- A ceramic disc is soldered to a copper plate with indium. This part keeps the two faces apart while the indium is liquid, then stays in the joint for good.
- Gap to hold: 0.25 mm, from the plate's face at z = 0 to the disc's back.
- Position: two of these parts lie parallel to y, centred at x = -12.5 and +12.5 mm from the joint's axis.
- The finished indium ends at 25.3 mm radius, and the part must end inside it. Both ends can be trimmed after soldering.
- The disc weighs 0.53 N and is slid on along y, resting on both parts. It must not catch on an end. Allow a friction coefficient of 0.5.
- Soldering is at 180 °C without flux; later service is in high vacuum at up to 120 °C.
- 400 pieces a year.

A round wire gives the gap directly: its 0.25 mm diameter is the joint's thickness, whichever way it rolls. It also gives the sliding disc a smooth line to ride on, with no corner to catch.

I choose oxygen-free copper. It stays solid at 180 °C, indium wets it, and it is clean in vacuum. Soft copper is strong enough: each wire is dragged with 0.53 / 2 × 0.5 = 0.13 N, and at 60 MPa its 0.049 mm² yields at 2.9 N.

During the slide the wire runs on past the rim at both ends, so the disc meets no cut end. It is straightened from the spool and cut with spare length for holding it outside the rim. The shape here is the wire as trimmed, 43.6 mm long. At 12.5 mm from the axis, that puts its ends at least 0.1 mm inside the indium's edge, where the soft metal can be smoothed over them.

CAD program (OpenSCAD, mm):

```openscad
// Spacer wire. Wire along y from rim to rim, as trimmed; the disc rides on it while the indium is liquid.
// The origin is on the wire's axis at mid-length; in the joint it lies at x = -12.5 or +12.5, y = 0, z = 0.125.

$fn = 96;

diameter = 50.8;  // of the disc and of the plate
bond_t = 0.25;
seam_break = 0.1;  // chamfer on the disc's and the plate's edges where they face the indium
bond_r = diameter / 2 - seam_break;
wire_d = bond_t;  // the wires set the bond's thickness
wire_spacing = 25;
wire_sink = 0.1;  // the knife cuts the tails off this far inside the soft seam
wire_length = round(10 * 2 * sqrt(pow(bond_r - wire_sink, 2) - pow((wire_spacing + wire_d) / 2, 2))) / 10;

rotate([90, 0, 0])
    cylinder(d = wire_d, h = wire_length, center = true);
```
